The two side plates of a robot's thigh must stay parallel near the hip. Design the member that ties them there.

Datum: knee axis, midway between the plates; z runs to the hip axis at 585 mm, y to the back. The plates' inner faces are at x ±171 and their front edges at y −93. Each has two M6 clearance holes at y −74, z 461 and 479, through 8 mm.

Keep clear of the hip barrel, 92 mm in radius about the hip axis. When folded, the shin's round end comes between the plates in front: 92 mm radius about y −166, z 238. Behind, the torso's foot swings past, so stay in the front half.

With one arm loaded out to the side, the plates push 500 N in opposite ways across the thigh (y). Indoors, 20 a year.

The open space is in front, between the folded shin and the hip barrel. A bar from z 438 to 488 and y −93 to −67 fits it. It clears the barrel by √(67² + 97²) − 92 = 26 mm and the shin by about 120 mm.

The opposed push bends the bar most at its ends. So the last 24 mm at each end stays solid, which also gives the M6 threads their depth. Between them I mill a pocket from behind and leave a channel with a 5 mm web and 5 mm flanges.

That channel has a section modulus of about 1,570 mm³. Where the pocket starts, the stress is 500 × 147 / 1,570 = 47 MPa, well below the 275 or so at which 6061-T6 yields.

The closed web faces forward, flush with the plates' edges. Pocket corners have a 10 mm radius, so a stout cutter clears them quickly.

The model, in CadQuery:

```python
"""Cross bar."""

import math
import cadquery as cq

CHEEK_FLOOR = 8
THIGH_X = 171
THIGH_R = 93
CROSS_BAR = (438, 474)
SIZE, PITCH, LENGTH = 6, 1, 20  # M6x20 cap screws


def tap(body, points, side):
    """Tapped holes: blind, with the drill's run-out."""
    depth = math.ceil(LENGTH + 1.5 * PITCH) - CHEEK_FLOOR
    end = cq.Workplane("YZ", origin=(side * THIGH_X, 0, 0)).pushPoints(points)
    thread = end.circle(SIZE / 2).extrude(-side * depth)
    core = end.circle((SIZE - PITCH) / 2).extrude(-side * (depth + 2 * PITCH))
    return body.cut(thread).cut(core)


CROSS_BAR_Y = -74
BACK = CROSS_BAR_Y + 7
MIDDLE = (CROSS_BAR[0] + CROSS_BAR[1] + 14) / 2
HEIGHT = CROSS_BAR[1] + 14 - CROSS_BAR[0]
cross_bar_bolts = [(CROSS_BAR_Y, CROSS_BAR[0] + 14 + 9), (CROSS_BAR_Y, CROSS_BAR[1] + 14 - 9)]

bar = cq.Workplane("XZ", origin=(0, BACK, MIDDLE)).rect(2 * THIGH_X, HEIGHT).extrude(BACK + THIGH_R)
pocket = (
    cq.Workplane("XZ", origin=(0, BACK, MIDDLE))
    .rect(2 * (THIGH_X - 24), HEIGHT - 2 * 5)
    .extrude(BACK + THIGH_R - 5)
    .edges("|Y")
    .fillet(10)
)
bar = bar.cut(pocket)
for side in (1, -1):
    bar = tap(bar, cross_bar_bolts, side)

result = bar
```
